Needed: 4,000 a year of a plate that holds a wheel's axle in place along a robot's hull while a screw tightens the rubber track. Two face each other on each side of the hull, under axles 145 mm apart. The datum is the axle, on the wall's outer face.

- The axle's foot, 24 mm in diameter, clamps the plate against the wall.
- A nut behind the wall has a 13 × 7.7 mm tongue, which stands 1.5 mm proud of the wall and must key the plate.
- An M6 jack screw, 40 mm long, runs parallel to the wall at axle height, 16 mm off it, and pushes the two plates apart with 240 N.
- The wheel, 38 mm in radius, turns 6 mm off the wall.
- A 12 mm post stands out from the wall 23 mm above axle height, 70 mm from one axle. That axle can slide 8 mm toward it.
- Dusty, indoors.

A flat foot and one upright lug do the whole job, so this is a laser-cut piece of 2.5 mm steel with a single bend, blackened.

The 13.3 × 8 mm slot fits over the nut's tongue, which keeps the plate in line while the axle is loose. The lug's outer face is 58 mm from the axle, well clear of the 38 mm wheel. Two facing lugs are then 145 - 2 × 58 = 29 mm apart, which a 40 mm screw spans with its nuts. The lug is 24 mm high, with a 6.6 mm hole at 16.

The width is 32 mm. Its edge lies 16 mm above the axle line and the post's underside 17, so the plate passes below the post when the axle slides back.

The jack's 240 N acts 14.75 mm from the middle of the flat sheet. That is 3.5 N m on a modulus of 33 mm³, or 106 MPa, below the 140 MPa at which soft sheet steel may begin to yield.

The model, in FreeCAD:

```python
"""Tension plate, drawn lying on the wall: the origin is the axle on the wall's outer face, x runs toward the other plate, and z (UP) points out from the wall."""

import math
import FreeCAD as App
import Part
from FreeCAD import Vector

RIGHT = Vector(1, 0, 0)
UP = Vector(0, 0, 1)
CLEAR = {3: 3.4, 4: 4.5, 5: 5.5, 6: 6.6}  # clearance holes, ISO 273
SLOT = (13.3, 8)
TENSION_W = 32
TENSION_REACH = 58
JACK_AT = 16
HULL_T = 2.5


def leg_plane(edge, outward, toward, t, angle=90):
    """Where the leg behind a bend starts: y runs along the leg, z through the sheet from its inner face."""
    turn = math.radians(angle)
    along = outward * math.cos(turn) + toward * math.sin(turn)
    through = outward * math.sin(turn) - toward * math.cos(turn)
    return App.Placement(edge + toward * t + through * t, App.Rotation(along.cross(through), along, through, "ZXY"))


def flange(edge, outward, toward, width, t, leg=0, angle=90, corner=5):
    """A bend of inner radius t that starts at edge, on the sheet's inner face, and the leg behind it."""
    axis = outward.cross(toward)
    side = axis * (width / 2)
    low = edge - toward * t
    start = Part.Face(Part.makePolygon([low - side, low + side, edge + side, edge - side, low - side]))
    solid = start.revolve(edge + toward * t, axis, angle)
    if leg:
        sheet = Part.makeBox(width, leg, t, Vector(-width / 2, 0, 0))
        if corner:
            corners = [e for e in sheet.Edges if e.BoundBox.ZLength > t / 2 and e.CenterOfMass.y > leg / 2]
            sheet = sheet.makeFillet(corner, corners)
        solid = solid.fuse(sheet.transformed(leg_plane(edge, outward, toward, t, angle).toMatrix()))
    return solid


def holes(d, places, way=UP, deep=20):
    """Round cutters along way, centred on each place."""
    return [Part.makeCylinder(d / 2, deep, place - way * (deep / 2), way) for place in places]


t, bend = HULL_T, TENSION_REACH - 2 * HULL_T
r = TENSION_W / 2
outline = Part.Wire([
    Part.Arc(Vector(0, r, 0), Vector(-r, 0, 0), Vector(0, -r, 0)).toShape(),
    Part.LineSegment(Vector(0, -r, 0), Vector(bend, -r, 0)).toShape(),
    Part.LineSegment(Vector(bend, -r, 0), Vector(bend, r, 0)).toShape(),
    Part.LineSegment(Vector(bend, r, 0), Vector(0, r, 0)).toShape(),
])
plate = Part.Face(outline).extrude(UP * t)
plate = plate.cut(Part.makeBox(SLOT[0], SLOT[1], t, Vector(-SLOT[0] / 2, -SLOT[1] / 2, 0)))
plate = plate.fuse(flange(Vector(bend, 0, t), RIGHT, UP, TENSION_W, t, JACK_AT + 8 - 2 * t))
plate = plate.cut(holes(CLEAR[6], [Vector(TENSION_REACH, 0, JACK_AT)], RIGHT))

result = plate.removeSplitter()
Part.show(result)
```
